- Leads leaked water from the floor of a stainless gutter into a hose.
- The gutter is welded from 1.5 mm sheet and overflows when water stands 28 mm above its floor.
- Flow to pass: 10 l/min, by gravity.
- The site pushes on a hose of 25 mm bore from below.
- Datum: the outlet's axis. The flat floor ends 13 mm away at the nearest bend. A chamber that slides past below the gutter comes within 16 mm.
- Clean water at room temperature; 60 a year.

A short piece of 304 tube does this, sawn square and welded under the floor. The hose sets the outside at 25 mm, which also stays on the flat floor and leaves 3.5 mm to the passing chamber for the hose's wall.

The bore is 22 mm. As a plain orifice it passes 10 l/min with 27 mm of water above it, just under the overflow level. A 20 mm bore would need 40 mm. The spout's own length helps once it runs full, but I don't count on that.

The 1.5 mm wall equals the gutter's sheet, so both edges melt evenly in the weld. A length of 30 mm gives the hose a grip longer than its bore.

CAD program (CadQuery, mm):

```python
"""Gutter spout."""

import cadquery as cq

GUTTER_SPOUT = (25, 22, 30)


def make_sleeve(outside, inside, length):
    return cq.Workplane("XY").circle(outside / 2).circle(inside / 2).extrude(-length)


result = make_sleeve(*GUTTER_SPOUT)
```
